Inside a 26-way ribbon plug for a servo drive, an insulating body must present two rows of flat contacts to the socket's springs and join shell, contacts and tail holder. Distances run back from the shell's mouth: the nose is 20.41 x 6.5 mm inside, its rear wall ends at 4.9 mm, and 0.4 mm flaps, 9.1 mm over their outsides, reach 9.8 mm, with windows 2.7 x 1.5 mm centred at 7.8 mm, 6 mm each side; the contacts, 0.55 x 0.3 mm at 1.27 mm pitch with 1.6 mm between rows, start at 1.5 mm and have 0.8 mm barbs from 5.4 to 6.8 mm; the holder, 21.64 x 5.94 mm, fills 7.6 to 12.7 mm, and its tail pockets, 18.2 mm across, are soldered from above and below behind 9.8 mm. Hood ribs about 25 mm apart centre the body sideways. Hood bosses 11.3 mm out push on the rear with up to 400 N each, and yearly need is 4,000.

The body holds live contacts, is soldered close by and takes a push, which points to glass-filled PBT, injection-moulded.

A tongue 17.4 mm wide and 2.3 mm thick carries the contacts in open grooves, so only their faces meet the socket. It runs 0.8 mm past their tips, where the socket's springs could otherwise catch. Behind it, a 2.2 mm plate has slots about 0.65 mm wide, into which the 0.8 mm barbs bite.

The rear pocket is 21.6 x 5.9 mm, 0.04 mm tighter than the holder. Above and below, it is open over 18.5 mm for the soldering iron. The end walls are about 1.55 mm thick and 8.2 mm high, so 400 N on each averages 31 MPa.

Four lugs, 0.4 mm high, sit in the flaps' windows. They slope in front and are square behind, so the shell cannot pull off forward. The body is widest at the lugs' square faces and tapers 0.6 degrees both ways. The mould parts there and needs no slides.

The model, in CadQuery:

```python
"""Plug insulator."""

import math

import cadquery as cq

PLAY = 0.15
CLOSE = 0.05
RIBBON_NOSE_L = 4.5
RIBBON_BODY = (24.8, 9.1)
RIBBON_DEPTH = 12.7
RIBBON_T = 0.4
FLAP_END = -9.8
LUG_X = 6
LUG_Z = -8.4
LUG = (2.4, 0.4, 1.2)
PLATE_L, POCKET, TONGUE, TONGUE_TIP, ROW_GAP = 2.2, (21.6, 5.9), (17.4, 2.3), -0.7, 1.6
CONTACT_PITCH = 1.27
CONTACT_COUNT = 13
CONTACT_T = 0.3
CONTACT_W = 0.55
CONTACT_TIP = -1.5
HOLDER_W = 18.2


def contact_grooves():
    """Slots that grip the barbs, and run on as grooves in the tongue to end behind its nose."""
    draft = 0.6
    bottom = -RIBBON_NOSE_L - RIBBON_T - PLATE_L
    length = CONTACT_TIP - bottom
    thickness = CONTACT_T + CLOSE
    widening = 2 * length * math.tan(math.radians(draft))
    return (
        cq.Workplane("XY", origin=(0, 0, bottom))
        .rarray(CONTACT_PITCH, ROW_GAP + thickness, CONTACT_COUNT, 2)
        .rect(CONTACT_W + widening, thickness + widening)
        .extrude(length, taper=draft)
    )


front, width, height = -RIBBON_NOSE_L - RIBBON_T, RIBBON_BODY[0], RIBBON_BODY[1] - 2 * RIBBON_T

widest = cq.Workplane("XY", origin=(0, 0, LUG_Z)).rect(width, height)
insulator = (
    widest.extrude(front - LUG_Z, taper=0.6)
    .faces(">Z")
    .edges("|X")
    .fillet(RIBBON_T)
)
rear = (
    cq.Workplane("XY", origin=(0, 0, LUG_Z))
    .rect(width, height)
    .extrude(-RIBBON_DEPTH - LUG_Z, taper=0.6)
)
insulator = insulator.union(rear)

# pocket for the tail holder
pocket = (
    cq.Workplane("XY", origin=(0, 0, -RIBBON_DEPTH))
    .placeSketch(cq.Sketch().rect(*POCKET).vertices().fillet(0.5))
    .extrude(front - PLATE_L + RIBBON_DEPTH, taper=0.6)
)
# open for the soldering iron
opening = (
    cq.Workplane("XY", origin=(0, 0, -RIBBON_DEPTH))
    .rect(HOLDER_W + 2 * PLAY, 2 * height)
    .extrude(FLAP_END + RIBBON_DEPTH, taper=1)
)
insulator = insulator.cut(pocket).cut(opening)

# tongue
tongue = (
    cq.Workplane("XY", origin=(0, 0, front))
    .rect(*TONGUE)
    .extrude(TONGUE_TIP - front, taper=0.6)
    .faces(">Z")
    .edges()
    .chamfer(0.5)
)
insulator = insulator.union(tongue)

for x in (-LUG_X, LUG_X):
    lugs = (
        cq.Workplane("YZ", origin=(x, 0, 0))
        .polyline([
            (height / 2 - 0.1, LUG_Z),
            (height / 2 + LUG[1], LUG_Z),
            (height / 2 + LUG[1], LUG_Z + 0.2),
            (height / 2 - 0.1, LUG_Z + LUG[2]),
        ])
        .close()
        .extrude(LUG[0] / 2, both=True)
        .mirror("XZ", union=True)
    )
    insulator = insulator.union(lugs)

result = insulator.cut(contact_grooves())
```
